On the engraver's vertical slide, this part holds the ball screw's fixed end. Datum: the screw's axis at the slide's top; x right, y back. The slide's top covers y −43 to −21 and has M5 threads at x ±35, y −32.

Above you sits a 60 mm square drive block with M4 threads on a 40 square. Its 28 mm bearing pair stands 2.5 out of it, and you must clamp the outer rings. A 24 x 3 shaft seal goes below them. Further down, a key must reach two M5 heads at x ±35, y 13, and a 3 mm sensor lead passes at x −19, y −35.5. A stop bolt strikes you from below at y 26.5. A hood, 94 wide inside, and a back sheet at y 40 are fixed to your edges. Thrust peaks at 1,425 N either way. We build 100 a year.

The thrust acts 21 mm behind the slide, so the plate is a short bracket: 1,425 × 21 = 30 N m at the slide's rear edge. With 10 mm of thickness, and the two bearing-screw holes taken off the width, that is 30,000 ÷ 1,300 = 23 MPa. Pulling upward, it asks about 3.1 kN of each M5 slide screw, and bends the plate harder, along their line: 1,425 × 32 = 45.6 N m. With the two 9.5 mm counterbores taken off the width, that is 45,600 ÷ 1,250 = 36 MPa, still far below the 240 or so at which 6061-T6 yields.

It is milled from 6061 bar, because the bearing seat must be round and square to the face. The two faces take a clamping each, and the threads in three of the edges take three more on a three-axis mill. The seat is 28 mm wide and 2 deep. The bearings stand out 2.5, so the block stays 0.5 clear and its four screws clamp the rings without a shim. Below, a 24 mm bore holds the seal.

The outline, 94 x 81.5, fills the hood, whose M3 screws enter the side edges; the back sheet's M4 screws enter the rear one. Two 6.6 mm holes let the key down, and a third passes the lead.

CAD program (FreeCAD, mm):

```python
"""Z motor plate. z = 0 is its top face, 10 above the slide's top; x and y run as in the brief."""

import FreeCAD as App
import Part
from FreeCAD import Vector

PITCH = {3: 0.5, 4: 0.7, 5: 0.8, 6: 1, 8: 1.25}
CLEARANCE = {3: 3.4, 4: 4.5, 5: 5.5, 6: 6.6, 8: 9}
COUNTERBORE = {3: (6, 3.2), 4: (8, 4.5), 5: (9.5, 5.5), 6: (11, 6.5)}
LEAD_IN = 0.5
PROFILE_T = 22
WEB = 35
SEAT_DEPTH = 1
BLOCK_H = 28
GUIDE_H = BLOCK_H - 2 * SEAT_DEPTH  # between the faces of the two pieces that a guide joins
FLANGE_FLATS = 40
FIXED_D = 28
DRIVE_BOLTS = 40
DRIVE_PLATE_T = 10
SEAL_D = 24
DRIVE_PILOT = 2
SHEET = 1.5
HOOD_W = 97
BRIDGE_Y = 415
CARRIAGE_T = 12
BLOCK_PLATE_T = 15
CARRIAGE_Y = BRIDGE_Y - GUIDE_H
BLOCK_PLATE_Y = CARRIAGE_Y - CARRIAGE_T
SLIDE_BACK = BLOCK_PLATE_Y - BLOCK_PLATE_T - GUIDE_H
SLIDE_FRONT = SLIDE_BACK - PROFILE_T
Z_SCREW_Y = SLIDE_BACK + FLANGE_FLATS / 2 + 1
BACK_T = 2
Z_HOOD_D = 85
Z_HOOD_SCREWS_Y = (339, 374)


class Holes:
    """Like holes in one face: the way that face looks ("+Z"), its level, the spots in the two other coordinates, and the depth.
    kind: tapped (blind) or counterbored for a screw of that size; drilled to that diameter."""

    def __init__(self, kind, size, face, level, spots, depth):
        self.kind = kind
        self.size = size
        self.face = face
        self.level = level
        self.spots = spots
        self.depth = depth

    def outward(self):
        return Vector(*[int(self.face[0] + "1") * (axis == self.face[1]) for axis in "XYZ"])

    def points(self):
        k = "XYZ".index(self.face[1])
        return [Vector(*spot[:k], self.level, *spot[k:]) for spot in self.spots]

    def drilled_depth(self):
        return self.depth + 2 * PITCH[self.size]


def drill(shape, table):
    """Cuts a table of holes into a shape."""
    for row in table.values():
        inward = row.outward() * -1
        if row.kind == "counterbored":
            diameter, depth = COUNTERBORE[row.size]
            steps = [(diameter, depth), (CLEARANCE[row.size], row.depth)]
        elif row.kind == "tapped":
            steps = [(row.size, row.depth), (row.size - PITCH[row.size], row.drilled_depth())]
        else:
            steps = [(row.size, row.depth)]
        for point in row.points():
            for diameter, depth in steps:
                shape = shape.cut(Part.makeCylinder(diameter / 2, depth, point, inward))
    return shape


def grid(across, along):
    return [(u, v) for u in across for v in along]


def pair(half, about=0):
    return (about - half, about + half)


def square(side, about=(0, 0)):
    return grid(pair(side / 2, about[0]), pair(side / 2, about[1]))


def plate(u0, u1, v0, v1, radius, thickness):
    """A plate with rounded corners that lies under z = 0."""
    box = Part.makeBox(u1 - u0, v1 - v0, thickness, Vector(u0, v0, -thickness))
    return box.makeFillet(radius, [e for e in box.Edges if e.BoundBox.ZLength > thickness / 2])


FACE = PROFILE_T / 2
BEARING_RECESS = (FIXED_D, DRIVE_PILOT)
BEARING_COVER_HOLES = {"block": Holes("counterbored", 4, "-Z", -DRIVE_PLATE_T, square(DRIVE_BOLTS), DRIVE_PLATE_T)}
HOOD_INSIDE = HOOD_W / 2 - SHEET
Z_BACK_Y = SLIDE_FRONT + Z_HOOD_D - BACK_T
Z_MOTOR_PLATE = (*pair(HOOD_INSIDE), SLIDE_FRONT + SHEET - Z_SCREW_Y, Z_BACK_Y - Z_SCREW_Y, 2)
Z_HOUSING_SCREWS_X, BACK_SCREWS_X, Z_LEAD_HOLE = 35, 14, (-19, -35.5)
BLOCK_PLATE_MID = (BLOCK_PLATE_T - SEAT_DEPTH) / 2
Z_HOUSING_SCREWS = grid(pair(Z_HOUSING_SCREWS_X), [BLOCK_PLATE_Y - BLOCK_PLATE_MID - Z_SCREW_Y])
Z_HOOD_SPOTS = grid([y - Z_SCREW_Y for y in Z_HOOD_SCREWS_Y], [-DRIVE_PLATE_T / 2])
Z_MOTOR_PLATE_HOLES = BEARING_COVER_HOLES | {
    "slide": Holes("counterbored", 5, "+Z", 0, grid(pair(WEB), [SLIDE_BACK - FACE - Z_SCREW_Y]), DRIVE_PLATE_T),
    "key": Holes("drilled", 6.6, "+Z", 0, Z_HOUSING_SCREWS, DRIVE_PLATE_T),  # lets a key down to the nut housing's screws, to set the nut true
    "lead": Holes("drilled", 6.6, "+Z", 0, [Z_LEAD_HOLE], DRIVE_PLATE_T),
    "hood right": Holes("tapped", 3, "+X", HOOD_INSIDE, Z_HOOD_SPOTS, 5.5),
    "hood left": Holes("tapped", 3, "-X", -HOOD_INSIDE, Z_HOOD_SPOTS, 5.5),
    "back sheet": Holes("tapped", 4, "+Y", Z_BACK_Y - Z_SCREW_Y, grid(pair(BACK_SCREWS_X), [-DRIVE_PLATE_T / 2]), 8),
}
thickness = DRIVE_PLATE_T

part = plate(*Z_MOTOR_PLATE, thickness)

# the bore, with a lead-in at its lower end
r = SEAL_D / 2
part = part.cut(Part.makeCylinder(r, thickness, Vector(0, 0, -thickness)))
part = part.cut(Part.makeCone(r + LEAD_IN, r, LEAD_IN, Vector(0, 0, -thickness)))

# the bearing's recess, with a lead-in at the top
r, depth = BEARING_RECESS[0] / 2, BEARING_RECESS[1]
part = part.cut(Part.makeCylinder(r, depth, Vector(0, 0, -depth)))
part = part.cut(Part.makeCone(r, r + LEAD_IN, LEAD_IN, Vector(0, 0, -LEAD_IN)))

part = drill(part, Z_MOTOR_PLATE_HOLES)

result = part.removeSplitter()
Part.show(result)
```
